Job: a toothed bar that raises and lowers a small frame by 203 mm, and is itself one side of that frame.

Measure from the middle of the bar's axis. The pinion is plastic, module 1, 20°, 5 mm wide, and its mating pitch line lies 4.3 mm in front of the axis. The mesh point travels from 103.5 mm above the middle to 99.5 mm below. Backlash shall be 0.1 mm, and the pinion's teeth may not be thinned for it. A plastic guide with a 12.2 mm round bore surrounds the bar and runs dry.

At each end a yoke has a slot 10 mm wide and 3 mm deep, with its floor 150 mm from the middle. An M5 screw comes through the floor and reaches 11 mm into the bar. The frame must not twist about the bar. Tooth force in a stall is 109 N. Yearly need: 1,700.

A round bar suits the guide's bore and a flat suits the teeth, so the stock is a D profile in 6061, extruded and cold drawn to 11.9 mm. That leaves 0.3 mm in the guide, with the round running face left as drawn. Hard anodising protects the teeth and the sliding face.

The flat lies 5.3 mm from the axis, one module in front of the pitch line, so it forms the tooth tips. They are 5.4 mm wide, a little more than the pinion. The 88 gaps run from 134.3 mm above the middle to 139 mm below, past both ends of the travel. Each gap is cut 0.1 mm wider than half the pitch at the pitch line, so the backlash comes off the metal and the plastic teeth keep their full thickness.

The ends are milled to 9.95 mm across flats, 10 mm long. They fit the yokes' slots and stop the twist. M5 threads 12.5 mm deep take the screws.

The part in CadQuery (millimetres):

```python
"""Rack. Origin: the middle of its axis; the teeth look toward -y."""

import math
import cadquery as cq

LEAD_IN = 0.5
EDGE = 0.3
PITCH = {1.6: 0.35, 2: 0.4, 2.5: 0.45, 4: 0.7, 5: 0.8}
MODULE, PRESSURE_ANGLE, BACKLASH = 1, 20, 0.1
RACK_L, RACK_D = 300, 11.9  # cold-drawn profile, h11
RACK_FLAT = 5.3  # axis to the tooth tips
RACK_GAPS, RACK_FIRST_GAP = 88, 134.3  # the top gap, above the rack's middle
TANG_W, TANG_L = 9.95, 10
RACK_SCREW = 5
RACK_THREAD_L = 12.5
RACK_PITCH = math.pi * MODULE
RACK_PITCH_LINE = RACK_FLAT - MODULE


def drilled_depth(d, thread_l):
    return thread_l + 3 * PITCH[d]


def tapped_hole(body, end, d, thread_l):
    """Blind tapped hole on the axis, into the end face that the selector names."""
    body = body.faces(end).workplane(origin=(0, 0, 0)).hole(d, thread_l)
    return body.faces(end).workplane(origin=(0, 0, 0)).hole(d - PITCH[d], drilled_depth(d, thread_l))


def chamfered_bar(diameter, length):
    """What the lathe leaves of a profile whose ends it chamfers."""
    return cq.Workplane("XY").cylinder(length, diameter / 2 + LEAD_IN).edges("%CIRCLE").chamfer(2 * LEAD_IN)


def rack_section():
    half_flat = math.sqrt((RACK_D / 2) ** 2 - RACK_FLAT**2)
    return (
        cq.Workplane("XY")
        .moveTo(half_flat, -RACK_FLAT)
        .threePointArc((0, RACK_D / 2), (-half_flat, -RACK_FLAT))
        .close()
    )


slope = math.tan(math.radians(PRESSURE_ANGLE))
half_gap = RACK_PITCH / 4 + BACKLASH / 2
root, mouth = half_gap - 1.25 * MODULE * slope, half_gap + 2 * MODULE * slope
section, bar = rack_section(), chamfered_bar(RACK_D, RACK_L)

gaps = (
    cq.Sketch()
    .push([(-RACK_PITCH_LINE, RACK_FIRST_GAP - k * RACK_PITCH) for k in range(RACK_GAPS)])
    .polygon([
        (1.25 * MODULE, -root),
        (1.25 * MODULE, root),
        (-2 * MODULE, mouth),
        (-2 * MODULE, -mouth),
        (1.25 * MODULE, -root),
    ])
)
rack = section.extrude(RACK_L / 2, both=True)
rack = rack.cut(cq.Workplane("YZ").placeSketch(gaps).extrude(RACK_D, both=True))

for end, z in ((">Z", RACK_L / 2), ("<Z", -RACK_L / 2)):
    # flats for the yoke's slot
    rack = rack.cut(
        cq.Workplane("XY", origin=(0, 0, z))
        .rarray(TANG_W + RACK_D, 1, 2, 1)
        .box(RACK_D, RACK_D, 2 * TANG_L)
    )
    rack = tapped_hole(rack, end, RACK_SCREW, RACK_THREAD_L)

rack = rack.edges("|Y").edges("<Z or >Z").chamfer(EDGE)

result = rack.intersect(bar)
```
